A rigid shell carries the wearer's left thigh in a walking exoskeleton, and its front must come off to let the leg in. The shell's outside is an oval, 117 × 131 mm at 70 mm below the hip axis, 123 × 132 at 148, 106 × 130 at 162, 92 × 120 at 265 and 84 × 107 at 365. Its opening runs from 100 to 217 degrees at the top and from 118 to 212 at the bottom, counted from the rear over the outer side on a circle that is then stretched to the oval; seen from the oval's centre, that is 99 to 220 and 113 to 219. From the opening's outer edge to its inner one, the shell's top rim drops from 78 to about 125 mm below the hip axis, and its bottom rim from about 353 to 359. A ledge 1.65 mm deep follows both edges. Two 30 mm straps, about 205 and 290 mm below the hip, draw the front down, and it holds a 7 kg thigh as the leg swings. Two a year, each made to its wearer.

Made to one person's leg, twice a year, this piece can't pay for a mould. It is printed upright in PA12 powder, straight from the oval that the shell follows.

The wall is 1.6 mm, so it lies in the 1.65 mm ledge and ends flush with the shell; the straps then run over no step. It is also thin enough to give a little as they are drawn tight.

The panel leaves 2.5 degrees free at the outer seam and 0.6 at the inner one, and overlaps each ledge by 3.5 degrees, 3 to 4 mm. Counted like the opening, it spans 114 degrees at the top but 91 at the bottom. This taper wedges it between the ledges, but only after it has slipped 15 to 20 mm down the leg: the two gaps add up to about 3 mm, and the opening narrows by 0.15 to 0.18 mm in each millimetre of height. Until then the grip of the straps holds its 45 g or so in place. It carries no holes, hooks or hinges: the straps alone hold it, and it lifts off without a tool. Top and bottom rims follow a curved line.

The model, in build123d:

```python
"""Thigh front left. The origin lies on the hip axis, in the plane of the leg's tubes; X points to the rear, Y up the thigh and Z outward."""

from collections import namedtuple
from math import cos, radians, sin
from build123d import *

X = (1, 0, 0)
Y = (0, 1, 0)
BACK_Y = (0, -1, 0)


def polar(r, angle, about=(0, 0)):
    return about[0] + r * cos(radians(angle)), about[1] + r * sin(radians(angle))


FRONT_WALL = 1.6
SHELL_FULLNESS = 2.3
THIGH_ROWS = [(-365, -52, 32, -143, -36), (-265, -55, 37, -160, -40), (-162, -58, 48, -177, -47)]
BRIM_ROWS = [(-148, -59, 64, -180, -48), (-70, -61, 56, -181, -50)]  # the brim flares into a seat at the back
THIGH_TOP, THIGH_BOTTOM = [-125, -100, -82, -78, -78, -80, -92, -120, -130, -133, -136, -136], [-290, -303, -328, -346, -355, -358, -359, -360, -360, -352, -325, -300]
Shell = namedtuple("Shell", "rows brim top bottom seams loops anchor slant")
THIGH_SHELL = Shell(THIGH_ROWS, BRIM_ROWS, THIGH_TOP, THIGH_BOTTOM, [(118, 212), (100, 217)], [(-205, 224), (-290, 224)], 92, 12)  # its loops lie behind the inner seam
SEAM_GAPS = (2.5, 0.6)


def outline(points, mode=Mode.ADD):
    area = sum(a[0] * b[1] - b[0] * a[1] for a, b in zip(points, [*points[1:], points[0]]))
    Polygon(*(points if area > 0 else points[::-1]), align=None, mode=mode)


def oval_point(x0, x1, y0, y1, fullness, angle):
    """The point of a full oval at an angle round its middle, counted before the oval is stretched to its two widths."""
    u, v = polar(1, angle)
    scale = (abs(u) ** fullness + abs(v) ** fullness) ** (-1 / fullness)
    return (x0 + x1 + (x1 - x0) * u * scale) / 2, (y0 + y1 + (y1 - y0) * v * scale) / 2


def ring(points):
    return Edge.make_spline([Vector(p) for p in points], periodic=True, parameters=list(range(len(points) + 1)))


def limb_sections(rows, wall=0):
    ovals = [[oval_point(x0 + wall, x1 - wall, o0 + wall, o1 - wall, SHELL_FULLNESS, a) for a in range(0, 360, 20)] for _, x0, x1, o0, o1 in rows]
    return [Face(Wire(ring([(x, row[0], o) for x, o in oval]))) for row, oval in zip(rows, ovals)]


def rim(heights, plane, near, far):
    """A wavy ring through the given heights, which trims a shell square to its wall."""
    rings = [ring([plane.from_local_coords((*polar(r, 360 * k / len(heights)), h)) for k, h in enumerate(heights)]) for r in (near, far)]
    return Face.make_surface_from_curves(*rings)


def shell_body(shell, wall=0):
    with BuildPart() as body:
        for stage in [shell.rows, [shell.rows[-1], shell.brim[0]], shell.brim] if shell.brim else [shell.rows]:
            loft(limb_sections(stage, wall))
    return body.part


def shell_wedge(rows, angles):
    """What lies between two angles round a shell, as given for its lowest and its highest row."""
    with BuildPart() as wedge:
        for (y, *oval), (first, last) in zip((rows[0], rows[-1]), angles):
            centre = Vector(sum(oval[:2]), sum(oval[2:])) / 2
            far = [centre + 2 * (Vector(oval_point(*oval, SHELL_FULLNESS, a)) - centre) for a in (first, (first + last) / 2, last)]
            with BuildSketch(Plane.XZ.offset(-y)):
                outline([(p.X, p.Y) for p in (centre, *far)])
        loft()
    return wedge.part


def front_wedge(shell, outer=0, inner=0):
    return shell_wedge(shell.rows + shell.brim, [(first + outer, last - inner) for first, last in shell.seams])


def trim_rims(shell):
    middle = Plane((sum(shell.rows[2][1:3]) / 2, 0, sum(shell.rows[2][3:]) / 2), x_dir=X, z_dir=BACK_Y)
    for heights, way in ((shell.top, Y), (shell.bottom, BACK_Y)):
        extrude(rim([-h for h in heights], middle, 15, 110), 90, dir=way, mode=Mode.SUBTRACT)


shell = THIGH_SHELL

with BuildPart() as front:
    add(shell_body(shell))
    add(shell_body(shell, FRONT_WALL), mode=Mode.SUBTRACT)
    add(front_wedge(shell, *SEAM_GAPS), mode=Mode.INTERSECT)
    trim_rims(shell)

result = front.part
```
